- Holds and insulates a robot's four charging contacts, and the window of its docking sensor.
- Datum: the plate's centre and its back face, which lies on a 2 mm metal panel.
- Panel: opening 96 × 82 mm, centred 5 mm up; 3.4 mm holes at (±59, ±42).
- Contacts: brass pads 34 × 14 × 8 mm with 2.5 mm corners, at ±19 mm across, heights 7.5 and -23.5. Each row is one pole, at up to 30 V and 5 A.
- Behind each pad, a sleeve 6 mm across and 4.5 mm long leads the current to a strip on the back.
- Sensor: a nose 59.8 × 6.8 mm with fully rounded ends, 4 mm long, enters from behind at height 39. In front of it goes a window 100 × 12 × 3 mm with 2.5 mm corners.
- The dock's contacts press on the pads at every charge.
- 200 a year.

Two hundred plates a year don't repay a mould, so the plate is milled from ABS, which insulates and takes melted-in threads.

It measures 130 × 98 × 8 mm and covers the panel's opening with room for four M3 inserts in the back. No screw shows in front.

The pads sit in pockets with 0.1 mm a side. The screw must clamp brass on brass, or the ABS creeps and loosens the contact. A floor of 4.5 mm under the pads, exactly the sleeve's length, would miss this: milled only 0.05 mm too thick, it would take the screw's pull itself. So the floor is 4.4 mm, ±0.05 mm; pads, sleeves and strip are clamped brass on brass, with 0.05 to 0.15 mm of play in the plate. That does no harm, as the dock presses the pads back onto the floor. Round each row the plate rises 1.5 mm, and the pads, pressed back, stand 2.9 mm above that, so the dock touches metal first. Between the two poles 17 mm of plastic remains.

The window lies flush in a 3 mm recess. A 60 × 7 mm slot behind it takes the sensor's nose, and the ledge round the slot is the gluing face.

CAD program (FreeCAD, mm):

```python
"""Charging plate."""

import FreeCAD as App
import Part
from FreeCAD import Vector

DOCK_W = 130
DOCK_H = 98
DOCK_T = 8
DOCK_SCREW = (59, 42)
DOCK_RISE, DOCK_RIB, PAD_ROWS, PAD_X = 1.5, (80, 19), (7.5, -23.5), 19  # rows from the plate's middle
PAD_L = 34
PAD_W = 14
PAD_SEAT = 4.4  # +-0.05; the sleeve is 4.5 long, so the screw clamps only brass
PAD_R = 2.5
SLEEVE_D = 6
WINDOW_L, WINDOW_H, WINDOW_T, WINDOW_UP, WINDOW_R, RECEIVER_SLOT = 100, 12, 3, 39, 2.5, (60, 7)
INSERT_HOLE = (4, 6)
BOTH = (1, -1)


def four(x, y):
    return [(i * x, j * y) for i in BOTH for j in BOTH]


def rounded_box(length, width, height, radius, x, y, z):
    """Box with rounded upright edges, centred on x, y and standing on z."""
    box = Part.makeBox(length, width, height, Vector(x - length / 2, y - width / 2, z))
    return box.makeFillet(radius, [e for e in box.Edges if e.BoundBox.ZLength > height / 2])


def slot(length, width, height, x, y):
    """Upright slot, centred on x, y and standing on the XY plane."""
    r = width / 2
    a = length / 2 - r
    wire = Part.Wire([
        Part.LineSegment(Vector(x - a, y - r, 0), Vector(x + a, y - r, 0)).toShape(),
        Part.Arc(Vector(x + a, y - r, 0), Vector(x + a + r, y, 0), Vector(x + a, y + r, 0)).toShape(),
        Part.LineSegment(Vector(x + a, y + r, 0), Vector(x - a, y + r, 0)).toShape(),
        Part.Arc(Vector(x - a, y + r, 0), Vector(x - a - r, y, 0), Vector(x - a, y - r, 0)).toShape(),
    ])
    return Part.Face(wire).extrude(Vector(0, 0, height))


def pierce(shape, points, d, length):
    """Holes from the XY plane along its normal."""
    return shape.cut([Part.makeCylinder(d / 2, length, Vector(x, y, 0)) for x, y in points])


DOCK_BOLTS = four(*DOCK_SCREW)
PADS = [(s * PAD_X, v) for v in PAD_ROWS for s in BOTH]

plate = rounded_box(DOCK_W, DOCK_H, DOCK_T, 2, 0, 0, 0)
plate = plate.multiFuse([rounded_box(*DOCK_RIB, DOCK_RISE, 3, 0, v, DOCK_T) for v in PAD_ROWS])
plate = plate.removeSplitter()
plate = plate.cut([rounded_box(PAD_L + 0.2, PAD_W + 0.2, DOCK_T, PAD_R, x, y, PAD_SEAT) for x, y in PADS])
plate = plate.cut(
    rounded_box(WINDOW_L + 0.4, WINDOW_H + 0.4, WINDOW_T, WINDOW_R, 0, WINDOW_UP, DOCK_T - WINDOW_T)
)
plate = plate.cut(slot(*RECEIVER_SLOT, DOCK_T, 0, WINDOW_UP))
plate = pierce(plate, PADS, SLEEVE_D + 0.2, PAD_SEAT)
plate = pierce(plate, DOCK_BOLTS, *INSERT_HOLE)

result = plate.removeSplitter()
Part.show(result)
```
